Cylinder end of an air gripper, bolted to a robot. Datum: middle of the mounting face; angles from the port side; mm.
- Mounting at radius 29.5: M6 from below or M5 through, at 0, 120, 240°; pins 4 H8, 6 deep, at 100, 260°.
- Piston: 40 bore, resting at z 8.6, rim underside then at 13.6. Raised, its seal reaches 26.9.
- Upper housing: joint at z 36; 74 round, flats at 34 on 0, 60, 180, 300°. Spigot 41.9 × 4.5 with O-ring. Six M4 × 40 screws from below at radius 28, 21° either side of 60, 180, 300°. Dowel 4 × 10 at radius 29.5, 100°, standing 4 proud.
- Air to 8 bar: two M8 × 1 side ports, repeated as M5 in the base.
- Switch slots at 60, 180, 300°: throat 5.2 × 3.5, then 6.5 × 4.5.
- Coolant mist; 1,000 yearly.

The part is a pressure cup with many drilled faces. I turn and bore it from 6061-T6 bar, mill the flats and switch grooves, and hard anodise it against wear and coolant. Strength is no issue: behind a groove the wall is 3.95 mm at the mouth, so 0.8 × 21 / 3.95 = 4.3 MPa at 8 bar.

The air ways set the shape. The duct from the left port lies 2 mm below the port's axis. Its top edge is at z 13.05, so the resting piston's rim at 13.6 leaves it open. The right port feeds a vertical riser, sealed in a pocket at the joint face. From there a 2 mm drilling slants down at 45° into the room above the piston.

Above z 27.3 the bore widens to 42 mm. The drilling comes out there, beyond the seal's highest point at 26.9, so no hole edge cuts the seal. A 30° cone leads the seal into the bore.

The part in build123d (millimetres):

```python
"""Lower housing."""

from math import cos, hypot, radians, sin, tan
from build123d import *

BODY_D = 74
FLAT_R = 34
LOWER_H = 36
EDGE = 0.3
JAW_ANGLES = (300, 60, 180)
SCALLOP_ANGLES = (0, 120, 240)
FLAT_ANGLES = (0, *JAW_ANGLES)
CORE = {3: 2.5, 4: 3.3, 5: 4.2, 6: 5.1, 8: 7}
DRILL_POINT = 140
THREAD_MOUTH = 0.2
REAM_STOCK = 0.2
REAM_RUNOUT = 1
MOUNT_R = 29.5
MOUNT_HOLE_D = 5.5
MOUNT_M = 6
MOUNT_THREAD = 12
MOUNT_DRILLED = 15
PIN_D = 4
PIN_DEPTH = 6
PIN_ANGLES = (100, 260)
SENSOR_R = 28.2
SENSOR_D = 6.5
SENSOR_THROAT = 5.2
SENSOR_LIP = 3.5
SENSOR_SLOT_H = 4.5  # from the lips to two ledges, which are squared out of the round floor for the switch to lie on
SENSOR_EDGE = 0.15
PORT_Y = 9.4
PORT_Z = 13.8
PORT_M = 8
PORT_THREAD = 7.5
DUCT_D = 2.5
OPEN_DUCT_END = 15  # from the opening port to the room under the piston
OPEN_DUCT_DROP = 2  # so that it comes out under the rim of the piston at rest
RISER_X = 24  # from the closing port up to the joint face
PORT_DRILLED = FLAT_R - RISER_X
RISER_POCKET_D = 6
RISER_POCKET_DEPTH = 1.15
FEED_D = 2  # from the riser's pocket down into the room over the piston
FEED_ANGLE = 45  # it comes out in the wide mouth, above the track of the piston seal
FEED_DEPTH = 10.5
BASE_PORT_M = 5  # both working ports again in the base, M5 to ISO 16030, for fittings or hoseless supply
BASE_PORT_THREAD = 7
JAW_STROKE = 6
WEDGE_ANGLE = 34  # from the axis
RATIO = tan(radians(WEDGE_ANGLE))
PISTON_STROKE = JAW_STROKE / RATIO
BORE_D = 40
MOUTH_D = 42  # wider than the bore, so that the piston seal passes the feed hole untouched
MOUTH_DEPTH = 7
LEAD_ANGLE = 30  # of the lead-ins that seals pass
LEAD = 0.8
SPIGOT_H = 4.5
SCREW_R = 28
SCREW_ANGLES = [jaw + side for jaw in JAW_ANGLES for side in (-21, 21)]
SCREW_HOLE_D = 4.5
SCREW_SEAT_D = 8
SCREW_SEAT_DEPTH = 4.5
DOWEL_ANGLE = PIN_ANGLES[0]
PISTON_H = 14
FLOOR_Z = LOWER_H - SPIGOT_H - PISTON_STROKE - PISTON_H
FROM_START = (Align.MIN, Align.CENTER)
HANGING = (Align.CENTER, Align.CENTER, Align.MAX)
LEAD_SIDE = LEAD * tan(radians(LEAD_ANGLE))


def polar(radius, angle):
    return radius * cos(radians(angle)), radius * sin(radians(angle))


def facing(angle, radius, z=0):
    """An upright plane at that radius which looks outward; its y is the body's z."""
    return Plane(origin=(*polar(radius, angle), z), x_dir=(*polar(1, angle + 90), 0), z_dir=(*polar(1, angle), 0))


def underside(points, z=0):
    """Places on a face that looks down."""
    return [Location((x, y, z), (180, 0, 0)) for x, y in points]


def drill(d, depth):
    """A blind hole with its drill point, as a tool to subtract; it runs from z = 0 down."""
    with BuildPart(mode=Mode.PRIVATE) as hole:
        with BuildSketch(Plane.XZ):
            Polygon((0, 0), (0, -depth - d / 2 / tan(radians(DRILL_POINT / 2))), (d / 2, -depth), (d / 2, 0), align=None)
        revolve(axis=Axis.Z)
    return hole.part


def tapped(m, thread, drilled):
    """A blind tapped hole, as a tool to subtract."""
    with BuildPart(mode=Mode.PRIVATE) as hole:
        add(drill(CORE[m], drilled))
        Cylinder(m / 2, thread, align=HANGING)
        Cone(m / 2, m / 2 + THREAD_MOUTH, THREAD_MOUTH, align=HANGING)
    return hole.part


def pin_hole(d=PIN_D, depth=PIN_DEPTH):
    """A blind reamed hole for a dowel pin, as a tool to subtract."""
    with BuildPart(mode=Mode.PRIVATE) as hole:
        add(drill(PIN_D - REAM_STOCK, depth + REAM_RUNOUT))
        Cylinder(d / 2, depth, align=HANGING)
        Cone(d / 2, d / 2 + EDGE, EDGE, align=HANGING)
    return hole.part


def body_outline():
    with BuildSketch(mode=Mode.PRIVATE) as outline:
        Circle(BODY_D / 2)
        with Locations([Rot(0, 0, a) * Pos(FLAT_R, 0) for a in FLAT_ANGLES]):
            Rectangle(BODY_D, BODY_D, align=FROM_START, mode=Mode.SUBTRACT)
    return outline.sketch


def mouth_edges(housing, width):
    """The edges of the openings of that width in the flats under the jaws."""
    flats = [facing(angle, FLAT_R) for angle in JAW_ANGLES]
    return [edge for edge in housing.edges() for flat in flats
            if all(abs(p.Z) < 0.001 and abs(p.X) < width / 2 + EDGE for p in map(flat.to_local_coords, edge.positions([0, 0.5, 1])))]


def sensor_grooves():
    with BuildSketch(mode=Mode.PRIVATE) as grooves:
        with PolarLocations(SENSOR_R, 3, JAW_ANGLES[0]):
            Circle(SENSOR_D / 2)
            Rectangle(BODY_D / 2 - SENSOR_R, SENSOR_THROAT, align=FROM_START)
        with PolarLocations(FLAT_R - SENSOR_LIP - SENSOR_SLOT_H, 3, JAW_ANGLES[0]):
            Rectangle(SENSOR_SLOT_H, SENSOR_D, align=FROM_START)
    return grooves.sketch


MOUNT_HOLES = [polar(MOUNT_R, a) for a in SCALLOP_ANGLES]
SCREW_HOLES = [polar(SCREW_R, a) for a in SCREW_ANGLES]
PIN_HOLES = [polar(MOUNT_R, a) for a in PIN_ANGLES]
DOWEL_HOLE = polar(MOUNT_R, DOWEL_ANGLE)
BASE_PORTS = [(RISER_X, -PORT_Y), (RISER_X, PORT_Y)]
RISER = BASE_PORTS[1]
FEED_START = (*RISER, LOWER_H - RISER_POCKET_DEPTH)
FEED_WAY = (*(-v / hypot(*RISER) * sin(radians(FEED_ANGLE)) for v in RISER), -cos(radians(FEED_ANGLE)))
BORE_TOP_Z = LOWER_H - MOUTH_DEPTH - (MOUTH_D - BORE_D) / 2 / tan(radians(LEAD_ANGLE))

with BuildPart() as housing:
    extrude(body_outline(), amount=LOWER_H)
    chamfer(housing.edges().filter_by(Plane.XY), EDGE)
    extrude(sensor_grooves(), amount=LOWER_H, mode=Mode.SUBTRACT)
    chamfer(mouth_edges(housing, SENSOR_D), SENSOR_EDGE)
    # cylinder
    with BuildSketch(Plane.XZ):
        Polygon((0, FLOOR_Z), (BORE_D / 2, FLOOR_Z), (BORE_D / 2, BORE_TOP_Z), (MOUTH_D / 2, LOWER_H - MOUTH_DEPTH),
                (MOUTH_D / 2, LOWER_H - LEAD), (MOUTH_D / 2 + LEAD_SIDE, LOWER_H), (0, LOWER_H), align=None)
    revolve(axis=Axis.Z, mode=Mode.SUBTRACT)
    # mounting holes, pin holes and housing screws
    with Locations(underside(MOUNT_HOLES)):
        add(tapped(MOUNT_M, MOUNT_THREAD, MOUNT_DRILLED), mode=Mode.SUBTRACT)
    with Locations([(x, y, LOWER_H) for x, y in MOUNT_HOLES]):
        add(drill(MOUNT_HOLE_D, LOWER_H - MOUNT_DRILLED + 1), mode=Mode.SUBTRACT)
    with Locations(underside(PIN_HOLES)):
        add(pin_hole(), mode=Mode.SUBTRACT)
    with Locations((*DOWEL_HOLE, LOWER_H)):
        add(pin_hole(), mode=Mode.SUBTRACT)
    with Locations(underside(SCREW_HOLES)):
        CounterBoreHole(SCREW_HOLE_D / 2, SCREW_SEAT_D / 2, SCREW_SEAT_DEPTH)
    # working ports: the left one opens the jaws, the right one closes them
    with Locations(facing(0, FLAT_R, PORT_Z)):
        with Locations((-PORT_Y, 0), (PORT_Y, 0)):
            add(tapped(PORT_M, PORT_THREAD, PORT_DRILLED), mode=Mode.SUBTRACT)
        with Locations((-PORT_Y, -OPEN_DUCT_DROP)):
            Hole(DUCT_D / 2, FLAT_R - OPEN_DUCT_END)
    # base ports, riser and feed
    with Locations(underside(BASE_PORTS)):
        add(tapped(BASE_PORT_M, BASE_PORT_THREAD, PORT_Z), mode=Mode.SUBTRACT)
    with Locations((*RISER, LOWER_H)):
        CounterBoreHole(DUCT_D / 2, RISER_POCKET_D / 2, RISER_POCKET_DEPTH, LOWER_H - PORT_Z)
    with Locations(Plane(origin=FEED_START, z_dir=-Vector(FEED_WAY))):
        Hole(FEED_D / 2, FEED_DEPTH)

result = housing.part
```
